Four points under a heavy driverless vehicle must serve for jacking, towing and lashing. Design one of them; 48 are needed a year.

Datum: the underside of the 5 mm floor sheet, 112 mm above the ground. On top of the sheet stand two 10 mm frame plates, running across the vehicle with their middles 300 mm apart. Only they can take the load.

Requirements:
- A toe jack with a 70 mm wide toe lifts midway between the plates, with 40 kN.
- A shackle with a 22 mm pin, ears 45 mm across and a 32 mm jaw pulls with 11 kN along the vehicle.
- Nothing may hang lower than 45 mm above the ground.
- Hands and lashing straps touch the part, in wet and dusty halls.

The jack pushes between two frame plates that stand 300 mm apart, so the lug has to be a short beam as well as an eye. I cut it from 20 mm S355 plate and set it on edge along the vehicle. It is 310 mm long, so it reaches under both plates, and is welded beneath the floor sheet.

It is 58 mm deep from the middle to the end that faces the pull, which leaves 54 mm to the ground, and tapers to 10 mm at the other end, where bending fades. With 40 kN on the 70 mm toe it bends at 2.65 kN m. The full plate has 11.2 cm³ there, so 236 MPa against a yield of 345, without counting the floor's help; the taper sees about as much.

The foot keeps about 190 mm flat, between corners rounded to 20 mm, and reaches 20 mm past the toe on the tapered side. The 26 mm eye lies 28 mm below the sheet, so the shackle's ears clear it by 5 mm. It sits 35 mm from the deep end. In the middle of a lug with two tapered ends, 106 mm of plate would lie between the shackle's pin and the lug's edge, and a usual shackle with a 22 mm pin has only about 72 mm inside its bow, so it would jam at least 34 mm short. Here only 22 mm of plate lie before the pin, which leaves 50 mm in the bow for a strap or hook. The jack bends the lug there at just 0.6 kN m, and through the eye 9.9 cm³ remain, so 61 MPa. Each lug is welded with its eye toward the nearer end of the vehicle; the plate has no hand, so one piece, turned round, serves all four points. Laser cutting makes outline and eye in one go, and the outline's edges are broken 0.3 mm for hands and straps.

CAD program (FreeCAD, mm):

```python
"""Jacking lug."""

import FreeCAD as App
import Part
from FreeCAD import Vector

EDGE_BREAK, FINGER_HOLE = 0.3, 35  # outlines, and openings over this size, are dressed with a hand beveller after cutting
MEMBER_T = 10
MIDDLE_MEMBER_X = 150
JACK_LUG_T = 20
JACK_LUG_H = 58
JACK_LUG_FOOT = 60  # from the middle to the taper
JACK_LUG_EYE = 26
JACK_LUG_EYE_Z = 28
JACK_LUG_EYE_END = 35  # from the eye to the deep end, so that a shackle's bow passes round it
LIFT_SEAT_L = 2 * MIDDLE_MEMBER_X - MEMBER_T


def holes(plate, points, d):
    """Round holes through the plate."""
    for x, y in points:
        plate = plate.cut(Part.makeCylinder(d / 2, JACK_LUG_T, Vector(x, y, 0)))
    return plate


def break_edges(plate, faces):
    """On these faces of the plate: the outline and the openings that a hand meets."""
    wires = [wire for face in faces for wire in face.Wires if max(wire.BoundBox.XLength, wire.BoundBox.YLength) > FINGER_HOLE]
    return plate.makeChamfer(EDGE_BREAK, [edge for wire in wires for edge in wire.Edges])


def make_jacking_lug():
    """Hangs from y = 0, the underside of the floor sheet, and reaches under both frame plates; x runs along the vehicle, toward the pull."""
    half = LIFT_SEAT_L / 2 + MEMBER_T
    points = [(-half, 0), (-half, -MEMBER_T), (-JACK_LUG_FOOT, -JACK_LUG_H), (half, -JACK_LUG_H), (half, 0), (-half, 0)]
    outline = Part.makePolygon([Vector(x, y, 0) for x, y in points])
    lug = Part.Face(outline).extrude(Vector(0, 0, JACK_LUG_T))

    # the two upright edges at the bottom of the outline
    corners = [
        e for e in lug.Edges
        if abs(e.CenterOfMass.y + JACK_LUG_H) < 0.01 and abs(e.CenterOfMass.z - JACK_LUG_T / 2) < 0.01
    ]
    lug = lug.makeFillet(JACK_LUG_T, corners)
    lug = holes(lug, [(half - JACK_LUG_EYE_END, -JACK_LUG_EYE_Z)], JACK_LUG_EYE)
    return break_edges(lug, [f for f in lug.Faces if f.BoundBox.ZLength < 0.01])


result = make_jacking_lug()
Part.show(result)
```
